The lower half of a toy quadcopter's body carries the electronics and cell, and receives four removable arms. Datum: body centre, z = 0 at the joint with the upper half.

- Arms: on the diagonals, shoulders 67.5 mm from the centre. Plug 16 × 8.6 mm, 17 mm long. Side barbs 0.65 mm proud, at z 2.2 to 3.7, their holding faces 11.6 mm inside the shoulder. A key 1.2 mm wide and 0.7 mm deep lies under the plug, 3.5 mm left or right by arm type; wrong types must not enter.
- Pull to remove an arm: 10 to 20 N.
- Landing: 30 N down at a plug's nose.
- Circuit board: 42 × 42.6 mm, underside at z = 0.5, four 1.4 mm screws; its switch at (18, 0) is worked from below.
- Four contact boards, 13.4 × 6.4 × 0.8 mm, on edge 21.2 mm behind the shoulders. Each has one corner cut off by 2 mm: the lower left, seen from the body's centre.
- Cell: 42 × 25 × 8 mm plus a 3 mm foam pad and a connector 14 × 6 × 4 mm, changed from below without tools.
- Door: 1.2 mm plate under z = −13, with 2.2 mm pivots at x = 17, z = −12.1.
- Upper half: sixteen bosses 2.8 mm across, ending at z = −2.7, for 1.4 × 4 mm screws. Behind each shoulder, two stand 3.7 mm in and 10.6 mm to either side of the arm's middle, and two 21.5 mm in and 12 mm to either side.
- 100,000 a year.

Arms and door need springs or catches, so I mould them into the shell. ABS is stiff enough for the sockets and springy enough for the snaps. Most walls are 0.9 mm.

Each socket has two leaves, 5 mm wide and 0.9 mm thick. They stand on the floor and meet the barbs about 8 mm up, so a bend of 0.5 mm stays gentle. I estimate 15 N to pull an arm out. Rails carry the plug, and ramps wedge its nose. A groove on one side only admits the right key.

The bay is 10.2 mm deep: 8 mm of cell and a pad squeezed to 2.2 mm. Behind the cell it runs on for the connector. A tab 10 mm wide and 1.4 mm thick latches the door, with a wall behind it as a stop. The door's pivots click into two stirrups, whose eyes run up through the floor, so the mould's core can form them without slides. Sixteen sunk screw wells tie on the upper half, two of them beside each mouth.

CAD program (build123d, mm):

```python
"""Body bottom."""

import math
from functools import cache
from build123d import *

UP, DOWN = 1, -1  # the two halves of a housing; heights count from the seam between them
WALL, ARM_WALL = 0.9, 0.8  # the arms' PP fills thinner than the body's ABS
DRAFT = 1.0
RIB_DRAFT = 0.6
PLAY = 0.15
PILOT_D, CLEAR_D, WELL_D, BOSS_D = 1.1, 1.6, 3.0, 3.0
ARM_ANGLES = (135, 45, -45, -135)
CLOCKWISE, ANTICLOCKWISE = 1, -1
ARM_HANDS = (CLOCKWISE, ANTICLOCKWISE, CLOCKWISE, ANTICLOCKWISE)
FACE_R, FACE_W, WAIST_R = 67.5, 29, 42
BODY_HALF = 6.2
BODY_SIDES = {UP: (8, 1.6), DOWN: (24, 2.5)}  # slope of the hollow sides, edge radius
DOME_R = 36
DOME_H = 7
NOSE_R, NOSE_PROUD = 16, 0.7
LIP_H, LIP_T, LIP_ARC = 1.2, 0.7, 50
BODY_SCREW_X, BODY_SCREW_Y, BODY_SCREW_Z = -21.5, 12, -3.6  # from a socket face
MOUTH_SCREW_X, MOUTH_SCREW_Y = -3.7, 10.6  # two more beside each mouth, where a landing pries the shells apart
GRILLE_X, GRILLE_SLOTS, GRILLE_PITCH, GRILLE_L, GRILLE_W = 28, 4, 4, 30, 2.5  # beside and before the bay, for air to the board
FLOOR_Z = WALL - BODY_HALF
ROOT_Z = BODY_HALF - WALL / 2  # where ribs and bosses start in the wall
CORNER_X, CORNER_Y = (FACE_R + FACE_W / 2) / math.sqrt(2), (FACE_R - FACE_W / 2) / math.sqrt(2)
SIDE_R = (CORNER_Y**2 + (CORNER_X - WAIST_R) ** 2) / (2 * (CORNER_X - WAIST_R))
PLUG_L, PLUG_W = 17, 16
PLUG_HALF = 4.3
BARB_X = -11.6
BARB_PROUD = 0.65
BARB_Z, BARB_H = 2.2, 1.5  # high on the plug, so that the leaves bend over a long arm
LEAF_L = 5
LEAF_T = 0.9
LEAF_TOP = 4.4
RAIL_Y, RAIL_W = 4.6, 0.8
KEY_Y = 3.5
KEY_W = 1.2
KEY_PLAY, KEY_FLARE = 0.1, 0.45  # in the groove that steers the plug from the mouth to the pins, and at its entry
RAMP_YS, RAMP_L, RAMP_LAND, RAMP_GRIP = (6.4, 7.4), 2.2, 1.5, 0.03  # ramps at nose and shoulder wedge the seated plug
SOCKET_Y, SOCKET_Z = PLUG_W / 2 + PLAY, PLUG_HALF + PLAY
LEAF_X = BARB_X - 0.1
STRIP_PROUD = 2
BAR_H = 2
PCB_T = 0.8
CONTACT_W, CONTACT_H = 13.4, 6.4  # the small boards behind plug and pins
CONTACT_KEY = 2  # one corner is cut off, so that a board seats one way only
SOCKET_BOARD_X = -PLUG_L - STRIP_PROUD - 0.2 - BAR_H
CELL_L = 42
CELL_T = 8
CELL_Y = 3
BAY_HALF, BAY_REAR, BAY_TOP, CELL_Z, DOOR_T = 13.3, -30.5, -2.8, -13, 1.2
CELL_REAR = CELL_Y - CELL_L / 2
BAY_FRONT = CELL_Y + CELL_L / 2 + 0.3
DOOR_Z = CELL_Z - DOOR_T
BELLY_WALL = 1.2  # outside the bay's roof line, with its draft
BELLY_HALF, BELLY_ENDS = BAY_HALF + BELLY_WALL, (BAY_REAR - BELLY_WALL, BAY_FRONT + BELLY_WALL)
KNUCKLE_R = 2.1
KNUCKLE_OUT = 0.8
HINGE_PLAY = 0.2
STUB_D = 2.2
LUG_T = 1.1
LUG_BAR = 1.2
HINGE_X, HINGE_Z = BELLY_HALF + KNUCKLE_R + 0.4, DOOR_Z + KNUCKLE_R
LATCH_W = 10
LATCH_T = 1.4
LATCH_BARB = 0.75
LATCH_GAP = 1.1
LATCH_X = -BAY_HALF - PLAY  # its face toward the door
HOOD_T = 1.2  # of the wall that carries the latch and stops it
LATCH_ROOT_Z, LATCH_LEDGE_Z, LATCH_TIP_Z = -1.25, DOOR_Z - 0.2, DOOR_Z - 2
HORN_X, HORN_Y, HORN_D, GUARD_Z = -16.4, 7.4, 1.9, LATCH_TIP_Z - 0.5  # two guards beside the latch's tip
POWER_LEAD = 1.2
LEAD_X = 5
LEAD_Y = -20.9
BOARD_Z = 0.5
BOARD_FRONT = 20
BOARD_REAR = -22.6
BOARD_SCREWS = [(x, y) for y in (BOARD_FRONT - 3, BOARD_REAR + 3) for x in (-17.6, 17.6)]
SWITCH_X = 18
SWITCH_TRAVEL = 2
ON_TOP = (Align.CENTER, Align.CENTER, Align.MIN)


def tan(degrees):
    return math.tan(math.radians(degrees))


def post(x, y, root, tip, d, draft=RIB_DRAFT):
    """A round boss or cored hole along z, d across at its tip and wider toward its root."""
    length = abs(tip - root)
    plane = Plane((x, y, root), x_dir=(0.6, 0.8, 0), z_dir=(0, 0, tip - root))
    if not draft:
        return Solid.make_cylinder(d / 2, length, plane)
    return Solid.make_cone(d / 2 + length * tan(draft), d / 2, length, plane)


def rib(xs, ys, root, tip, draft=RIB_DRAFT):
    """A rib or pocket along z that spans xs and ys at its tip and is wider toward its root."""
    grow = abs(tip - root) * tan(draft)
    with BuildPart() as block:
        with BuildSketch(Plane.XY.offset(root)) as foot:
            with Locations((sum(xs) / 2, sum(ys) / 2)):
                Rectangle(abs(xs[1] - xs[0]) + 2 * grow, abs(ys[1] - ys[0]) + 2 * grow)
        face = foot.sketch.face()
        extrude(face if tip > root else -face, amount=abs(tip - root), taper=draft)
    return block.part


def both(*ys):
    """A span across and its mirror image."""
    return [ys, tuple(-y for y in ys)]


def prism(plane, points, half):
    """An outline in a plane, run to both sides of it."""
    with BuildPart() as block:
        with BuildSketch(plane):
            with BuildLine():
                Polyline(*points, close=True)
            make_face()
        extrude(amount=half, both=True)
    return block.part


def drafted(points, root, tip):
    """A rib along z that has this outline at its tip and is wider toward its root."""
    with BuildPart() as block:
        with BuildSketch(Plane.XY.offset(tip)) as outline:
            with BuildLine():
                Polyline(*points, close=True)
            make_face()
        face = outline.sketch.face()
        extrude(face if face.normal_at().Z * (root - tip) > 0 else -face, amount=abs(root - tip), taper=-RIB_DRAFT)
    return block.part


def board_key(board_x, y_side, z_side):
    """The wedge in one corner of a contact board's slot, which only the board's cut corner clears."""
    y, z, leg = CONTACT_W / 2 + 0.6, PLUG_HALF - ARM_WALL / 2, CONTACT_KEY - 0.2
    foot = CONTACT_W / 2 + CONTACT_H / 2 - leg
    corner = [(foot - z, z), (y, foot - y), (y, z)]
    return prism(Plane.YZ.offset(board_x), [(y_side * a, z_side * b) for a, b in corner], PCB_T / 2 + 0.3)


SOCKETS = [Rot(0, 0, angle) * Pos(FACE_R, 0, 0) for angle in ARM_ANGLES]
BODY_SCREWS = [(socket * Pos(x, way * y)).position for x, y in ((BODY_SCREW_X, BODY_SCREW_Y), (MOUTH_SCREW_X, MOUTH_SCREW_Y)) for socket in SOCKETS for way in (-1, 1)]


@cache
def hull(side, inset=0):
    """One half of the body as a solid, or with an inset the room in it."""
    slope, edge = BODY_SIDES[side]
    start, height = -inset, BODY_HALF - inset
    side_r = SIDE_R + inset / math.cos(math.radians(slope))
    with BuildPart() as half:
        with BuildSketch(Plane.XY.offset(start)):
            Circle(FACE_R + 10)
        extrude(amount=height - start)
        with Locations((0, 0, -2)), PolarLocations(WAIST_R + SIDE_R, 4):
            Cone(side_r - 2 * tan(slope), side_r + 8 * tan(slope), 10, align=ON_TOP, mode=Mode.SUBTRACT)
        fillet(half.faces().sort_by(Axis.Z)[-1].edges().sort_by(SortBy.LENGTH)[-4:], edge - inset)
        with BuildSketch(Plane.XY.offset(start)):  # the four socket faces
            Rectangle(2 * (FACE_R - inset), 2 * (FACE_R - inset), rotation=45)
        extrude(amount=2 * BODY_HALF, taper=DRAFT, mode=Mode.INTERSECT)
        if not inset:
            add(post(0, WAIST_R + NOSE_PROUD - NOSE_R, 0, 5, 2 * (NOSE_R - 5 * tan(slope + 13)), slope + 13))
        if side == UP:
            sphere_r = (DOME_R**2 + DOME_H**2) / (2 * DOME_H)
            with Locations((0, 0, BODY_HALF + DOME_H - sphere_r)):
                Sphere(sphere_r - inset, arc_size1=math.degrees(math.asin((sphere_r - DOME_H - 1.5) / (sphere_r - inset))), align=None)
    return half.part if side == UP else mirror(half.part, Plane.XY, mode=Mode.PRIVATE)


@cache
def mouths(side):
    """The four socket mouths in one shell, with the ways for the barbs or the keys."""
    cuts = []
    for socket, hand in zip(SOCKETS, ARM_HANDS):
        mouth = rib((-WALL - 0.4, 1), (-SOCKET_Y, SOCKET_Y), -side, side * SOCKET_Z)
        if side == UP:
            way = rib((-WALL - 0.2, 0.7), (-SOCKET_Y - BARB_PROUD, SOCKET_Y + BARB_PROUD), -1, BARB_Z + BARB_H + 0.3)
        else:
            entry = [(0.7, KEY_W / 2 + KEY_FLARE), (-3, KEY_W / 2 + KEY_PLAY - 0.02)]
            way = drafted([(x, hand * KEY_Y + y) for x, y in entry + [(x, -y) for x, y in reversed(entry)]], -1, FLOOR_Z)
        cuts += [socket * mouth, socket * way]
    return cuts


def rails(side):
    """The two rails of one socket half that carry the plug in, and the two ramps that wedge its nose."""
    top_x, seat_z = RAMP_LAND + 0.3 - PLUG_L, side * (PLUG_HALF - RAMP_GRIP)
    slope = prism(Plane.XZ, [(-PLUG_L - 1, seat_z), (top_x, seat_z), (top_x + 2 * RAMP_L, seat_z + side), (top_x + 2 * RAMP_L, side * 7), (-PLUG_L - 1, side * 7)], 20)
    ramps = [rib((-PLUG_L, top_x + RAMP_L - 0.3), ys, side * ROOT_Z, side * 4) & slope for ys in both(RAMP_YS[0], SOCKET_Y + 0.2)]
    return ramps + [rib((-PLUG_L, -WALL / 2), ys, side * ROOT_Z, side * SOCKET_Z) for ys in both(RAIL_Y - RAIL_W / 2, RAIL_Y + RAIL_W / 2)]


@cache
def bay(inset=0):
    """The pocket for the cell, open below; with an inset, that far out into its walls."""
    return rib((-BAY_HALF - inset, BAY_HALF + inset), (BAY_REAR - inset, BAY_FRONT + inset), CELL_Z - 1, BAY_TOP + inset, DRAFT)


@cache
def socket_fittings(hand):
    """Spring leaves, guides and board holders of one socket in the lower shell."""
    slot_x = (SOCKET_BOARD_X - PCB_T - 0.1, SOCKET_BOARD_X + 0.1)
    slot_y = CONTACT_W / 2 + 0.1
    top_x, seat_y, back_y = RAMP_LAND + 0.3 - PLUG_L, PLUG_W / 2 - 2 * RAMP_GRIP, SOCKET_Y + LEAF_T
    guide = [(-PLUG_L, seat_y), (top_x, seat_y), (LEAF_X - 1.6, SOCKET_Y + 0.3), (LEAF_X - 1.6, back_y), (-PLUG_L, back_y)]
    groove_y = KEY_Y - KEY_W / 2 - KEY_PLAY
    with BuildPart() as fittings:
        add([rib((slot_x[0] - WALL, slot_x[1] + WALL), ys, -ROOT_Z, 1) for ys in both(slot_y - 1, slot_y + WALL)])
        add(rib(slot_x, (-slot_y, slot_y), 2, -CONTACT_H / 2), mode=Mode.SUBTRACT)
        add(board_key(sum(slot_x) / 2, 1, DOWN) & rib(slot_x, (slot_y - 1, slot_y + 1), -ROOT_Z, 0))
        add([rib((LEAF_X, LEAF_X + LEAF_L), ys, -ROOT_Z, LEAF_TOP) for ys in both(SOCKET_Y, back_y)])
        add([drafted([(x, way * y) for x, y in guide], -ROOT_Z, -1.5) for way in (1, -1)])
        add(rails(DOWN))
        add(rib((-PLUG_L, -WALL / 2), (hand * (groove_y - RAIL_W), hand * groove_y), -ROOT_Z, -SOCKET_Z))  # with one rail, the key's groove
        add([rib((MOUTH_SCREW_X, -WALL / 2), ys, -ROOT_Z + 0.4, BODY_SCREW_Z + WALL) for ys in both(MOUTH_SCREW_Y - 1.8, MOUTH_SCREW_Y + 1.2)])
    return fittings.part


def lip():
    """The tongue inside one hollow side that locates the upper shell; its arc is centred on the origin."""
    r = SIDE_R + WALL + LIP_H * tan(BODY_SIDES[UP][0]) + PLAY
    with BuildPart() as tongue:
        with BuildSketch(Plane.XZ.rotated((0, 0, 180 - LIP_ARC / 2))):
            with BuildLine():
                Polyline((r, LIP_H), (r + LIP_T, LIP_H), (r + LIP_T + 0.1, -3.2), (r - 0.67, 0), (r - 0.03, 0), close=True)
            make_face()
        revolve(axis=Axis.Z, revolution_arc=LIP_ARC)
    return tongue.part


KNUCKLE_ENDS = [(y + way * KNUCKLE_OUT, way) for y, way in zip(BELLY_ENDS, (-1, 1))]  # outer face, and the way that it looks
LUG_FACES = [(y + way * HINGE_PLAY, way) for y, way in KNUCKLE_ENDS]
EYE_R = STUB_D / 2 + 0.1


def lug(y, way):
    """One stirrup of the door's hinge, still solid, with a lead-in for the stub."""
    half = EYE_R + LUG_BAR
    with BuildPart() as stirrup:
        add(rib((HINGE_X - half, HINGE_X + half), (y, y + way * LUG_T), -ROOT_Z, HINGE_Z - half))
        chamfer(stirrup.edges().group_by(Axis.Z)[0].sort_by(Axis.Y)[0 if way > 0 else -1], 0.5)
    return stirrup.part


def lug_eye(y, way):
    """The opening in a stirrup: round below, it runs up through the floor, where the core reaches in."""
    rise = FLOOR_Z + 0.5 - HINGE_Z
    with BuildPart() as eye:
        with BuildSketch(Plane.XZ.offset(-y - way * LUG_T / 2)):
            with BuildLine():
                sides = [(HINGE_X + k * EYE_R, HINGE_Z) for k in (-1, 1)]
                ThreePointArc(sides[0], (HINGE_X, HINGE_Z - EYE_R), sides[1])
                Polyline(sides[1], *[(HINGE_X + k * (EYE_R + rise * tan(RIB_DRAFT)), HINGE_Z + rise) for k in (1, -1)], sides[0])
            make_face()
        extrude(amount=LUG_T, both=True)
        add(rib((0, 40), (y - way * 0.05, y + way * (LUG_T + 0.05)), FLOOR_Z + 1, HINGE_Z - EYE_R - 0.1, 2), mode=Mode.INTERSECT)
    return eye.part


LATCH_ROOT_X = LATCH_X - (LATCH_ROOT_Z - LATCH_LEDGE_Z) * tan(RIB_DRAFT)
HOOD_X = LATCH_ROOT_X - LATCH_T - LATCH_GAP  # the wall behind the latch, which stops it


def latch_width():
    return rib((HOOD_X, 0), (-LATCH_W / 2, LATCH_W / 2), 1, LATCH_TIP_Z - 1)


@cache
def latch_room():
    """The room round the latch, open below and to the bay."""
    return rib((HOOD_X, 1.2 - BAY_HALF), (-LATCH_W / 2 - LATCH_GAP, LATCH_W / 2 + LATCH_GAP), LATCH_TIP_Z - 1, LATCH_ROOT_Z)


def latch():
    """A spring tab with a square ledge under the door's edge; a fingernail pushes its tip outward."""
    top, tip_x = LATCH_ROOT_Z + WALL - 0.2, LATCH_X + LATCH_BARB
    face = [(LATCH_ROOT_X, top), (LATCH_X, LATCH_LEDGE_Z), (tip_x, LATCH_LEDGE_Z), (tip_x, LATCH_LEDGE_Z - 0.4), (LATCH_X, LATCH_TIP_Z)]
    return prism(Plane.XZ, [*face, (LATCH_X - LATCH_T + 0.03, LATCH_TIP_Z), (LATCH_ROOT_X - LATCH_T, top)], LATCH_W) & latch_width()


hood_y = LATCH_W / 2 + LATCH_GAP + WALL
wells = [post(at.X, at.Y, -BODY_HALF, BODY_SCREW_Z + WALL, WELL_D + 2 * WALL - 0.2) & hull(DOWN, WALL / 2) for at in BODY_SCREWS]
fittings = [socket * socket_fittings(hand) for socket, hand in zip(SOCKETS, ARM_HANDS)]
with BuildPart() as shell:
    add(hull(DOWN))
    add(hull(DOWN, WALL), mode=Mode.SUBTRACT)
    with PolarLocations(WAIST_R + SIDE_R, 4):
        add(lip())
    add(fittings)
    add(mouths(DOWN), mode=Mode.SUBTRACT)

    # battery bay: a tub above the floor and a belly below it
    add(bay(WALL) & rib((-40, 40), (-40, 40), -ROOT_Z, 0, 0))
    add(rib((-BELLY_HALF, BELLY_HALF), BELLY_ENDS, -ROOT_Z, CELL_Z, DRAFT))
    add(rib((HOOD_X - HOOD_T, 0.2 - BAY_HALF - WALL), (-hood_y, hood_y), -ROOT_Z, LATCH_ROOT_Z + WALL))
    add(rib((HOOD_X - HOOD_T, -BAY_HALF), (-hood_y - 0.1, hood_y + 0.1), -ROOT_Z, CELL_Z, DRAFT))
    add([post(HORN_X, y, -ROOT_Z, GUARD_Z, HORN_D, DRAFT) for y in (HORN_Y, -HORN_Y)])
    add([bay(), latch_room()], mode=Mode.SUBTRACT)
    add(latch())
    with BuildSketch(Plane.XY.offset(BAY_TOP - 0.5)):
        with Locations((0, CELL_Y - 0.5)), GridLocations(0, 24.5, 1, 2):
            RectangleRounded(22, 15, 2)
    extrude(amount=2, mode=Mode.SUBTRACT)
    add([rib(xs, (CELL_REAR - 1.5, CELL_REAR - 0.3), BAY_TOP + 0.3, CELL_Z + CELL_T / 2) for xs in both(10, BAY_HALF + 0.4)])

    # a fork that holds the battery connector's leads and bears the board beside them, and an opening that lets the connector down into the bay
    add(rib((LEAD_X - 2.5, LEAD_X + 2.6), (LEAD_Y - POWER_LEAD / 2 - 1.2, LEAD_Y + POWER_LEAD / 2 + 1.2), BAY_TOP + WALL / 2, BOARD_Z))
    add(rib((0, LEAD_X + 1.8), (LEAD_Y - POWER_LEAD / 2, LEAD_Y + POWER_LEAD / 2), BOARD_Z + 1, BAY_TOP - 0.5), mode=Mode.SUBTRACT)
    add(rib((-10, LEAD_X - 3), (BAY_REAR + 2, CELL_REAR - 1.5), 0, BAY_TOP - 0.5), mode=Mode.SUBTRACT)

    # the door's hinge: two stirrups, and a saddle over each knuckle
    add([lug(y, way) for y, way in LUG_FACES])
    add([lug_eye(y, way) for y, way in LUG_FACES], mode=Mode.SUBTRACT)
    add([rib((BELLY_HALF - 0.4, HINGE_X + 0.4), (y - way * 1.8, y - way * 2.6), -ROOT_Z, HINGE_Z + KNUCKLE_R + PLAY) for y, way in KNUCKLE_ENDS])

    # screw wells, board posts, the slot for the switch and the grilles
    add(wells)
    add([post(at.X, at.Y, -BODY_HALF - 1, BODY_SCREW_Z, WELL_D) for at in BODY_SCREWS], mode=Mode.SUBTRACT)
    add([post(at.X, at.Y, -BODY_HALF, 0, CLEAR_D, 0) for at in BODY_SCREWS], mode=Mode.SUBTRACT)
    add([post(x, y, -ROOT_Z, BOARD_Z, BOSS_D) for x, y in BOARD_SCREWS])
    add([post(x, y, BOARD_Z, FLOOR_Z + 1, PILOT_D, 0) for x, y in BOARD_SCREWS], mode=Mode.SUBTRACT)
    with BuildSketch(Plane.XY.offset(-BODY_HALF - 1)):
        with Locations((SWITCH_X, 0)):
            RectangleRounded(2.5, SWITCH_TRAVEL + 3, 0.5)
        with GridLocations(2 * GRILLE_X, 0, 2, 1), GridLocations(GRILLE_PITCH, 0, GRILLE_SLOTS, 1):
            SlotOverall(GRILLE_L, GRILLE_W, rotation=90)
        with Locations((0, BELLY_ENDS[1] + 1.5 * GRILLE_PITCH)), GridLocations(0, GRILLE_PITCH, 1, 2):
            SlotOverall(2 * BAY_HALF, GRILLE_W)
    extrude(amount=WALL + 1.5, mode=Mode.SUBTRACT)

result = shell.part
```
